This is the bottom plate of a grab's head, a welded box from which two rope sheaves hang. Datum: the box's centre, x across, y along.
- Side plates stand 1,000 mm apart up to y = ±380, closing to 901 mm at y = ±620, where cross plates end the space.
- The sheaves, 740 mm across and 90 mm wide, sit 142 mm either side of centre on an axle turned 14 degrees from y, anticlockwise seen from above, 165 mm below the plate.
- Their hangers, 580 mm wide at the plate, pass through it 202 to 232 mm from centre along that axle.
- 36 mm ropes pass at (385, 55) and (-385, -55).
- Screws at y = ±480 are tightened from above.
- The hangers pull down with 549 kN together; stops on the beam below strike up under both ends.
- 40 a year.

One large opening lets both sheaves and both hangers through. At plate height a sheave is still 2 x √(370² - 165²) = 662 mm wide, so the well is 701 mm long, which leaves at least 17 mm at each end. Its 464 mm width just takes the hangers' outer faces, so they can be welded along its edges. The corners have 60 mm radii that start where the 580 mm hangers end; they keep sharp notches out of a plate whose load comes and goes with every lift.

Notches 58 mm wide extend the well for the ropes, with 11 mm a side. Two 200 mm holes at y = ±480 pass a socket and extension.

The plate is S355, 25 mm thick, cut flat in one piece. Its long edges stop 0.5 mm short of the side plates so that it drops in before welding. Its ends have the same gap: the cross plates stand 1,240 mm apart, and a plate of that full length may jam between them, so it is 1,239 mm long, 0.5 mm short at each end.

The model, in FreeCAD:

```python
"""Head floor."""

import math
import FreeCAD as App
import Part
from FreeCAD import Vector

CHEEK_T, INNER_CHEEK_Y, ARM_Y = 30, 620, 770
FIT_UP = 0.2
HEAD_T = 20
HEAD_FLOOR_T = 25
HEAD_END_X = 440
HEAD_MID_X = 520
HEAD_MID_Y = 380
SKEW = 14
HEAD_SHEAVE_N = 142
WELL = 350
WELL_R = 60
ACCESS_D = 200
ROPE_NOTCH_D = 58
ROPE_X = 385
ROPE_Y = 55
SHEAVE_ROOM = 60
CYLINDER_Y = 480


def heading(v):
    return math.degrees(math.atan2(v.y, v.x))


def mirrored(half):
    return half + [(-x, y) for x, y in reversed(half)]


def holes(d, places):
    return [Part.makeCylinder(d / 2, HEAD_FLOOR_T, Vector(x, y, 0)) for x, y in places]


def rounded_box(length, width, height, r):
    box = Part.makeBox(length, width, height, Vector(-length / 2, -width / 2, 0))
    corners = [e for e in box.Edges if e.BoundBox.ZLength > height / 2]
    return box.makeFillet(r, corners)


def slot(separation, width, height):
    x, r = separation / 2, width / 2
    outline = Part.Wire([
        Part.LineSegment(Vector(-x, -r, 0), Vector(x, -r, 0)).toShape(),
        Part.Arc(Vector(x, -r, 0), Vector(x + r, 0, 0), Vector(x, r, 0)).toShape(),
        Part.LineSegment(Vector(x, r, 0), Vector(-x, r, 0)).toShape(),
        Part.Arc(Vector(-x, r, 0), Vector(-x - r, 0, 0), Vector(-x, -r, 0)).toShape(),
    ])
    return Part.Face(outline).extrude(Vector(0, 0, height))


HEAD_BEND = math.degrees(math.atan2(HEAD_MID_X - HEAD_END_X, ARM_Y - HEAD_MID_Y))
HANGER_N = HEAD_SHEAVE_N + SHEAVE_ROOM
BALANCER_ARM = math.hypot(ROPE_X, ROPE_Y)
HEAD_GRIP = 2 * (HANGER_N + CHEEK_T)


def head_inside(y):
    """Half the clear width between the head's side plates."""
    return HEAD_MID_X - (y - HEAD_MID_Y) * math.tan(math.radians(HEAD_BEND)) - HEAD_T / math.cos(math.radians(HEAD_BEND))


quarter = [(HEAD_MID_X - HEAD_T - 0.5, HEAD_MID_Y - 2), (head_inside(INNER_CHEEK_Y) - 0.5, INNER_CHEEK_Y - 0.5)]
points = [Vector(x, y, 0) for x, y in mirrored([(x, -y) for x, y in reversed(quarter)] + quarter)]
floor = Part.Face(Part.makePolygon(points + points[:1])).extrude(Vector(0, 0, HEAD_FLOOR_T))

well = rounded_box(2 * WELL + 1, HEAD_GRIP + FIT_UP, HEAD_FLOOR_T, WELL_R)
well.rotate(Vector(0, 0, 0), Vector(0, 0, 1), SKEW)
floor = floor.cut(well)

rope_notch = slot(2 * BALANCER_ARM, ROPE_NOTCH_D, HEAD_FLOOR_T)
rope_notch.rotate(Vector(0, 0, 0), Vector(0, 0, 1), heading(Vector(ROPE_X, ROPE_Y, 0)))
floor = floor.cut(rope_notch)

for hole in holes(ACCESS_D, [(0, -CYLINDER_Y), (0, CYLINDER_Y)]):
    floor = floor.cut(hole)

result = floor.removeSplitter()
Part.show(result)
```
